A controller set into a cabinet door needs a closed back for its two circuit boards, one carrying 230 V, and must go in from the front through a 138 mm square cut-out. Behind the door's front face, the bezel's square spigot ends at 16 mm, 134.2 mm wide inside, and the 128 mm square rear board has its back at 41.6 mm, with M3 threaded standoffs before its six holes (on the centre line and 58 mm either side, 48 mm above and below centre). From the rear come plugs of 5.08 mm pitch, 29 mm either side of centre (two of seven ways 54 mm above it, and 54 mm below, seen from the front, one of three ways on the left and one of two on the right), and two clamps with M4 screws 58 mm either side of centre, which draw the controller against the door; air reaches 55 C, and 1,000 are needed a year.

The case has to slip through the cut-out, carry the rear board and take the pull of the clamps. I mould it in flame-retardant PC-ABS, because one shot gives cup, bosses and openings around mains parts.

It is 136.5 mm square at the rim, which leaves 0.75 mm a side in the cut-out. A 2.5 mm lip, 134 mm square, enters the spigot with 0.1 mm a side and centres the case. The walls are 2.4 mm thick and lean 1 degree for release.

Six bosses, 7 mm high, hold the board off the floor. Wells from behind leave 2 mm of plastic under each screw head, so short M3 screws clamp case and board to the standoffs in one go. The two clamp bosses have blind 5 mm holes for M4 threaded inserts. An M4 x 8 screw through the 2 mm clamp ends 3 mm short of the board. Only 1 mm of plastic closes each hole, and a 12 mm screw driven hard can break through it to the mains board, so fit none longer than 8 mm. Four slots pass the plugs, and 22 vents of 2 x 16 mm let out the heat.

CAD program (CadQuery, mm):

```python
"""Controller case. A cup behind the bezel's spigot, in which its lip centres it.

Seen from the front, x runs to the right and y up; z is 0 at the door's front face and negative behind it.
"""

import math

import cadquery as cq

FACE_Z = 6
SHELL = 2
DISPLAY = (40.2, 12.8, 7)
FACE_PLAY = 0.4  # behind the face, for the tolerances of switches and display
CASE, CASE_WALL, CASE_EDGE, CASE_LIP, CASE_BOSS, CASE_BOSS_D, CASE_WELL = 137, 2.4, 1.5, 2.5, 7, 10, 7
SPIGOT_DEEP = 16
SPIGOT_WALL = 1.6
BOARD_T = 1.6
BOARD_GAP = 35
BOARD_HOLE_PITCH = (58, 96)
BOARD_HOLES = [(i * BOARD_HOLE_PITCH[0], j * BOARD_HOLE_PITCH[1] / 2) for j in (-1, 1) for i in (-1, 0, 1)]
DISPLAY_BOARD_Z = FACE_Z - SHELL - FACE_PLAY - DISPLAY[2] - BOARD_T
POWER_BOARD_Z = DISPLAY_BOARD_Z - BOARD_GAP - BOARD_T
CASE_RIM, CASE_BACK = -SPIGOT_DEEP - 0.7, POWER_BOARD_Z - CASE_BOSS - SHELL
HEADER_PITCH, HEADER_W, HEADER_X, HEADER_Y = 5.08, 8.6, BOARD_HOLE_PITCH[0] / 2, 54
HEADER_OFFSET = 0.5  # from a header's pins to the middle of its body
HEADERS = {"J1": ((-HEADER_X, -HEADER_Y), 3), "J2": ((HEADER_X, -HEADER_Y), 2),  # place and ways: 230 V supply, current transformer
           "J3": ((HEADER_X, HEADER_Y), 7), "J4": ((-HEADER_X, HEADER_Y), 7)}  # a common and six steps each
VENT, VENT_PITCH, VENTS = (2, 16), (7, 60), (11, 2)
CLAMP_SCREW_X = 58
CLAMP_SCREWS = [(-CLAMP_SCREW_X, 0), (CLAMP_SCREW_X, 0)]
DRAFT, ROOT_R = 1, 0.5
CLEARANCE = {3: 3.4, 4: 4.5, 5: 5.5, 6: 7}
INSERT_HOLES = {3: 4, 4: 5}


def level(z):
    """A workplane on the level z."""
    return cq.Workplane("XY", origin=(0, 0, z))


def pad(wide, long, r):
    """A rectangle with round corners."""
    return cq.Sketch().rect(wide, long).vertices().fillet(r)


outside, lip, floor = CASE - 0.5, CASE - 2 * SPIGOT_WALL + 0.2, CASE_BACK + SHELL
room = outside - 2 * CASE_WALL
well_top = CASE_BACK + CASE_BOSS

# cup
case = (
    level(CASE_RIM)
    .placeSketch(pad(outside, outside, 3))
    .extrude(CASE_BACK - CASE_RIM, taper=DRAFT)
    .faces("<Z")
    .edges()
    .fillet(CASE_EDGE)
)
case = case.cut(level(CASE_RIM).placeSketch(pad(room, room, 1.5)).extrude(floor - CASE_RIM, taper=DRAFT))

# bosses, and the wells for the board's screws
case = (
    case
    .union(level(floor).pushPoints(BOARD_HOLES).circle(CASE_BOSS_D / 2).extrude(CASE_BOSS, taper=DRAFT))
    .union(level(floor).pushPoints(CLAMP_SCREWS).circle(CASE_BOSS_D / 2).extrude(CASE_BOSS - 1, taper=DRAFT))
    .cut(level(CASE_BACK).pushPoints(BOARD_HOLES).circle(CASE_WELL / 2).extrude(CASE_BOSS, taper=DRAFT))
)

# inside corners: round the floor, at the feet of the bosses and at the ends of the wells
case = (
    case.edges()
    .filter(lambda e: min(abs(e.Center().z - floor), abs(e.Center().z - well_top)) < 0.01)
    .fillet(ROOT_R)
)

# lip, open towards the bezel
spread = CASE_LIP * math.tan(math.radians(DRAFT))
opening = (
    level(CASE_RIM + CASE_LIP)
    .placeSketch(pad(room + 2 * spread, room + 2 * spread, 1.5 + spread))
    .extrude(-CASE_LIP, taper=DRAFT)
)
case = case.union(
    level(CASE_RIM).placeSketch(pad(lip, lip, 2.5)).extrude(CASE_LIP, taper=DRAFT).cut(opening)
)

# screw holes
case = (
    case
    .cut(level(POWER_BOARD_Z).pushPoints(BOARD_HOLES).circle(CLEARANCE[3] / 2).extrude(-SHELL))
    .cut(level(CASE_BACK).pushPoints(CLAMP_SCREWS).circle(INSERT_HOLES[4] / 2).extrude(CASE_BOSS))
)

# vents and windows for the headers
vents = cq.Sketch().rarray(*VENT_PITCH, *VENTS).rect(*VENT).reset().vertices().fillet(0.9)
case = case.cut(level(CASE_BACK).placeSketch(vents).extrude(SHELL))
for (x, y), ways in HEADERS.values():
    window = pad(ways * HEADER_PITCH + 3, HEADER_W + 1, ROOT_R)
    case = case.cut(
        cq.Workplane("XY", origin=(x, y + HEADER_OFFSET, CASE_BACK)).placeSketch(window).extrude(SHELL)
    )

result = case
```
